Closing the head of a dental handpiece, this piece clamps the chuck's stack with about 250 N and keeps the release button from flying out. Measured from the head's top face, the head is 11.2 mm across and has a 10 × 0.35 mm female thread, complete to 2.27 mm down; the stack ends 0.3 mm down in a washer 8.8 mm across, which may be pressed only outside 8.2 mm, over a disc of 8.85 mm. The button has a flange 8.2 mm across whose upper face rests 1.05 mm above the datum, and a 7.5 mm top that must pass and move freely. It is tightened to 0.5 N m, opened for service, steamed daily and made 4,000 times a year.

Thread, disc and flange leave thin walls, so the piece is stainless 303, turned and polished.

The skirt carries three turns of thread and is bored 8.9 mm to pass over the disc. Its end stops 1.5 pitches above the end of the head's full thread, so it can't bind before it clamps. Inside, a shoulder presses the washer's edge. The rim stays 0.15 mm clear of the head, which makes sure that the force goes into the stack.

Above the shoulder, an 8.3 mm bore guides the button's flange. A lip 0.3 mm thick, with a 7.7 mm hole, catches it.

The weak place is the thread relief, where the wall is 0.33 mm: 250 N on 9.4 mm² is 27 MPa in direct pull, and an estimated 90 MPa with bending. That holds, but calls for a torque wrench. Two slots in the rim, 1 mm wide and 0.9 mm deep, take a pin wrench. The top edge is rounded by 1 mm for the patient's cheek.

The model, in OpenSCAD:

```openscad
/*
Cap. z = 0 is the underside of its rim, 0.15 above the head's top face.

HEAD_TOP, CAP_Z and the heights of the stack and the button are measured from the axis of the handpiece's neck.
*/

$fn = 96;
eps = 0.01;

EDGE = 0.1;
BEARING_W = 2;
HEAD_R = 5.6;
HEAD_TOP = 5.9;
UPPER_Z = 2.7;
CAP_THREAD = 10;
TUBE_TOP = UPPER_Z + BEARING_W;
DISC_H = 0.8;
WASHER_Z = TUBE_TOP + DISC_H;
WASHER_T = 0.1;
WASHER_TOP = WASHER_Z + WASHER_T;
STROKE = 0.8;  // the button's travel: twice what opens the chuck, so that it also opens if the button is pressed at its edge
BUTTON_Z = WASHER_TOP + STROKE;
FLANGE_T = 0.55;
FLANGE_BORE = 8.3;
CAP_GAP = 0.15;  // stays open, so that the cap clamps the stack
CAP_Z = HEAD_TOP + CAP_GAP;
CAP_H = 1.2;
CAP_HOLE = 7.7;
CAP_SKIRT = 1.9;  // the skirt ends above the run-out of the head's thread
CAP_BORE = 8.9;
CAP_RELIEF_W = 0.85;
CAP_RELIEF_D = 9.55;
CAP_FILLET = 1;

// Outlines are points of (radius, z), from the bottom up.
CAP = [
    [HEAD_R - EDGE, 0],
    [HEAD_R, EDGE],
    for (i = [0 : 24])
        [HEAD_R - CAP_FILLET + CAP_FILLET * cos(i * 90 / 24),
         CAP_H - CAP_FILLET + CAP_FILLET * sin(i * 90 / 24)]
];
CAP_INSIDE = [
    [CAP_BORE / 2, -CAP_SKIRT],
    [CAP_BORE / 2, WASHER_TOP - CAP_Z],
    [FLANGE_BORE / 2, WASHER_TOP - CAP_Z],
    [FLANGE_BORE / 2, BUTTON_Z + FLANGE_T - CAP_Z],
    [CAP_HOLE / 2, BUTTON_Z + FLANGE_T - CAP_Z],
    [CAP_HOLE / 2, CAP_H]
];

// for the two pins of the cap wrench
CAP_SLOT_W = 1;
CAP_SLOT_R = 5.2;
CAP_SLOT_DEPTH = 0.9;

// The thread ends in a relief below the rim.
CAP_SCREW = [
    [CAP_THREAD / 2 - 0.2, -CAP_SKIRT],
    [CAP_THREAD / 2, 0.2 - CAP_SKIRT],
    [CAP_THREAD / 2, -CAP_RELIEF_W],
    [CAP_RELIEF_D / 2, -CAP_RELIEF_W],
    [CAP_RELIEF_D / 2, 0]
];

function reversed(points) = [for (i = [len(points) - 1 : -1 : 0]) points[i]];

module slots() {
    for (side = [-1, 1])
        translate([0, 0, CAP_H - CAP_SLOT_DEPTH])
            linear_extrude(CAP_SLOT_DEPTH + eps)
                hull()
                    for (x = [CAP_SLOT_R, CAP_SLOT_R + CAP_SLOT_W])
                        translate([side * x, 0])
                            circle(d = CAP_SLOT_W);
}

difference() {
    rotate_extrude()
        polygon(concat(CAP_SCREW, CAP, reversed(CAP_INSIDE)));
    slots();
}
```
